The middle segment of a robot finger holds a small return spring and the link that bends the fingertip, and both need covering from the back and sides. Coordinates start at the segment's own pivot: x to the end joint at 23.5 mm, z to the gripping side. The metal core is 14 mm wide, from z = -5 to 7.5, with M2 holes in each flank at (x, z) = (7.8, -2.8) and (13, 1). The spring's coil reaches back to z = -8.2. The fingertip's lug is 7.9 mm wide; it leaves past the end joint, bends up to 69° toward the gripping side, and its horn sweeps a radius of 7.8 mm about that joint. The cover of the segment before reaches 3.6 mm past the pivot, and this segment bends up to 78° from it toward the gripping side. Fingers stand at least 23 mm apart. 4,000 covers a year, used indoors.

I mould this in PC-ABS with a 1.3 mm wall, as a trough with one closed end. The back lies at z = -10. Its inside at -8.7 clears the spring by 0.5 mm. Toward the flanks it curves in, and clears the edges of the fingertip's horn by 0.3 mm.

The trough runs 5 mm past the end joint and ends in a wall that hides the mechanism from the front. A window in this wall lets the lug through: 9.4 mm wide at its bottom, at z = -7.6, and open toward the rim, so the mould forms it without another slide. On the gripping side the end is cut away at a slant, so that the tip can bend. The open end starts 3.9 mm past the segment's own pivot, clear of the cover before it, and is cut away at a slant too, so that this segment can bend. The outer edge of the end wall is rounded to 0.6 mm.

Ribs inside the flanks bear on the core under the four countersunk M2 screws. Their holes need a slide on each side.

The model, in build123d:

```python
"""Second cover."""

import cmath
import math
from build123d import *

DRAFT = math.tan(math.radians(1))
SHUT_OFF = math.tan(math.radians(3))  # the edges of a cover's openings, where the halves of its mould meet
M2_CLEAR = 2.2
SUNK_HEAD = 2.24  # ISO 10642, in diameters
SECOND_L = 23.5
CORE_HALF = 7
FINGER_ARCH = (9, -10, 7.5, 8)  # half width, back, radius of the back's corners, rim
COVER_WALL, COVER_EDGE, WINDOW_HALF, WINDOW_BACK, SECOND_NOSE = 1.3, 0.6, 5, -7.6, 5
SECOND_SCREWS = [(7.8, -2.8), (13, 1)]
SCREW_SUNK = 0.4


def belt(circles):
    """The face inside a belt laid anticlockwise round corners (u, v) and circles (u, v, r); a negative r is a hollow."""
    circles = [(complex(*c[:2]), c[2] if len(c) > 2 else 0) for c in circles]
    runs = []
    for (a, ra), (b, rb) in zip(circles, circles[1:] + circles[:1]):
        out = cmath.rect(1, cmath.phase(b - a) - math.acos((ra - rb) / abs(b - a)))
        runs.append((a + ra * out, b + rb * out))
    edges = []
    for (a, b), (c, _) in zip(runs, runs[1:] + runs[:1]):
        a, b, c = (Vector(p.real, p.imag) for p in (a, b, c))
        edges.append(Edge.make_line(a, b))
        if (c - b).length > 1e-6:
            edges.append(Edge.make_tangent_arc(b, b - a, c))
    return Face(Wire(edges))


def across(circles, half, mode=Mode.ADD):
    """Extrudes an outline in x and z to both sides."""
    return extrude(Plane.XZ * Pos(0, 0, -half) * belt(circles), 2 * half, dir=(0, -1, 0), mode=mode)


def lengthwise(circles, x0, x1, mode=Mode.ADD):
    """Extrudes an outline in y and z."""
    return extrude(Plane.YZ.offset(x0) * belt(circles), x1 - x0, dir=(1, 0, 0), mode=mode)


def turned(profile, origin=(0, 0, 0), way=(0, 0, 1), mode=Mode.ADD):
    """Revolves a profile (diameter, distance along the way) about an axis."""
    plane = Plane(origin, z_dir=way)
    face = Face(Wire.make_polygon([plane.from_local_coords((d / 2, 0, h)) for d, h in profile]))
    return revolve(face, Axis(origin, way), mode=mode)


def flank_pin(x, z, flank, way):
    """The room of an M2 countersunk screw in a cover's flank."""
    top, head = flank - SCREW_SUNK, 2 * SUNK_HEAD
    with BuildPart() as pin:
        turned([(0, flank - 2.5), (M2_CLEAR, flank - 2.5), (M2_CLEAR, top - (head - M2_CLEAR) / 2), (head, top), (head + 0.2, top + 3), (0, top + 3)], (x, 0, z), (0, way, 0))
    return pin.part


def arch(sizes, wall=0):
    """A cover's section: drafted flanks and a round back; with a wall, the room inside it."""
    half, back, r, rim = sizes
    y = half - r - DRAFT * (rim - back - r)
    return [(half - wall, rim + bool(wall)), (wall - half, rim + bool(wall)), (-y, back + r, r - wall), (y, back + r, r - wall)]


def notch(half, back, lean=SHUT_OFF):
    """The section of a drafted opening that runs out at a cover's rim."""
    mouth = half + lean * (12 - back)
    return [(mouth, 12), (-mouth, 12), (-half, back), (half, back)]


def screw_ribs(screws, half):
    """Ribs inside both flanks, which bear on the core under each screw."""
    with BuildPart() as ribs:
        for x, z in screws:
            across([(x, z, 2.7), (x - 3.1, -14), (x + 3.1, -14)], 15)
        lengthwise([(half + 0.2, 12), (-half - 0.2, 12), (0.08 - half, -15), (half - 0.08, -15)], -10, 60, Mode.SUBTRACT)
    return ribs.part


def second_skin():
    end = SECOND_L + SECOND_NOSE
    with BuildPart() as skin:
        lengthwise(arch(FINGER_ARCH), 0, end + 1)
        across([(1, 9), (2, -11), (end - 0.2, -11), (end + 0.16, 9)], 15, Mode.INTERSECT)
        fillet([e for e in skin.faces().sort_by(Axis.X)[-1].edges() if e.center().Z < 7], COVER_EDGE)
    return skin.part


def second_hollow():
    end = SECOND_L + SECOND_NOSE
    with BuildPart() as hollow:
        lengthwise(arch(FINGER_ARCH, COVER_WALL), -1, end)
        across([(-2, 10), (-2, -11), (end - COVER_WALL - 0.2, -11), (end - COVER_WALL + 0.18, 10)], 15, Mode.INTERSECT)
        add(screw_ribs(SECOND_SCREWS, CORE_HALF), mode=Mode.SUBTRACT)
        lengthwise(notch(WINDOW_HALF - 0.3, WINDOW_BACK), end - 3, end + 1)
        across([(-2, 10), (-2, -12), (4.3 - 9.3 * SHUT_OFF, -12), (4.3, -2.7), (8.6, 2), (8.6 + 8 * SHUT_OFF, 10)], 15)
        across([(end + 2, -1.5), (end + 2, 10), (SECOND_L - 2.5, 10)], 15)
    return hollow.part


skin = second_skin()
hollow = second_hollow()
screws = SECOND_SCREWS
flank = FINGER_ARCH[0]

with BuildPart() as cover:
    add(skin)
    add(hollow, mode=Mode.SUBTRACT)
    for x, z in screws:
        for way in (-1, 1):
            add(flank_pin(x, z, flank, way), mode=Mode.SUBTRACT)

result = cover.part
```
